Design the phase conductor for a 630 A track section; the neutral uses it as well, so 80,000 a year. Keep it under 3 A/mm² everywhere.

Dimensions are in mm from the underside and the end faces. It is 1,370 long. Joint plates clamp the last 50 of both flanks, and are made for 11.5 x 37.5 outside. Between the joints, sprung plug blades come up from below at any point into a gap 4.7 wide and 28 deep, and press on both sides of it.

At each end a filler 4.5 thick sits in that gap. It is held by a 3 mm cross pin, 73 from the end and 14 up, and by a screw whose 5.5 washer bears on the bar's end face, 8.5 up. The bar slides in a plastic sleeve. A fixed tooth, 3.5 thick, locates it lengthwise: it crosses the top 61.75 from the rear end and reaches 2.5 down.

The gap and the outside together make an inverted U with legs of 3.4. Drawn half-hard copper gives that section directly, with good contact faces, and the bar is then only sawn, notched, chamfered and drilled.

The section is 11.5 x 37.5 less the slot and two 4.5 corners, about 291 mm², or 2.2 A/mm². The tooth's notch is 4.5 long and 3 deep, so the bar has 1 mm of lengthwise float and the tooth clears the bottom by 0.5. It leaves 265 mm², still only 2.4 A/mm².

A 0.4 chamfer runs round the outside of each end, to lead into the joint and the sleeve. The slot's own edges stay square there: the washer overlaps each leg by only 0.4, and a chamfer would take its seat away.

The part in FreeCAD (millimetres):

```python
"""Busbar. The underside is at z = 0, the middle of its length at y = 0, and the rear end toward +Y."""

import FreeCAD as App
import Part
from FreeCAD import Vector

LENGTH = 1200
EDGE_R = 0.5
PROJECTION = 85
BAR_L = LENGTH + 2 * PROJECTION
BAR_W = 11.5
BAR_H = 37.5
BAR_R = 4.5
SLOT_W, SLOT_H = 4.7, 28
END_BREAK = 0.4  # chamfer on the cut edges of the bars' ends
COLLAR_L = 25
TOOTH_T, NOTCH_W, NOTCH_DEPTH = 3.5, 4.5, 3  # the one fixed point of each busbar and liner, at the rear plate
NOTCH_Y = LENGTH / 2 + COLLAR_L - TOOTH_T / 2
SPACER_L = 87
HEEL_L = 28
PIN_Y, PIN_Z = SPACER_L - HEEL_L / 2, SLOT_H / 2  # inside the liner
PIN_D = 3
SIDES = (-1, 1)


def long_edges(shape):
    return [e for e in shape.Edges if e.Length > BAR_L - 1]


def round_topped(width, height, radius):
    box = Part.makeBox(width, BAR_L, height, Vector(-width / 2, -BAR_L / 2, 0))
    return box.makeFillet(radius, [e for e in long_edges(box) if e.CenterOfMass.z > height / 2])


def blade(width, radius):
    """A bar's outside, chamfered round both ends."""
    bar = round_topped(width, BAR_H, radius)
    return bar.makeChamfer(END_BREAK, [e for e in bar.Edges if abs(e.CenterOfMass.y) > BAR_L / 2 - 1])


def slotted_bar():
    # The slot takes a tap-off's blade, and the flanks the joint pack's splice plates: the maker's own faces.
    slot = Part.makeBox(SLOT_W, BAR_L, SLOT_H, Vector(-SLOT_W / 2, -BAR_L / 2, 0))
    bar = round_topped(BAR_W, BAR_H, BAR_R).cut(slot)
    return bar.makeFillet(EDGE_R, [e for e in long_edges(bar) if e.CenterOfMass.z < SLOT_H + 1])


notch = Part.makeBox(
    BAR_W, NOTCH_W, NOTCH_DEPTH, Vector(-BAR_W / 2, NOTCH_Y - NOTCH_W / 2, BAR_H - NOTCH_DEPTH)
)
pins = [
    Part.makeCylinder(
        PIN_D / 2, 2 * BAR_W, Vector(-BAR_W, end * (BAR_L / 2 - PIN_Y), PIN_Z), Vector(1, 0, 0)
    )
    for end in SIDES
]

# The slot's edges, which the spacers cover, stay square as a seat for their washers.
result = slotted_bar().common(blade(BAR_W, BAR_R)).cut([notch] + pins).removeSplitter()
Part.show(result)
```
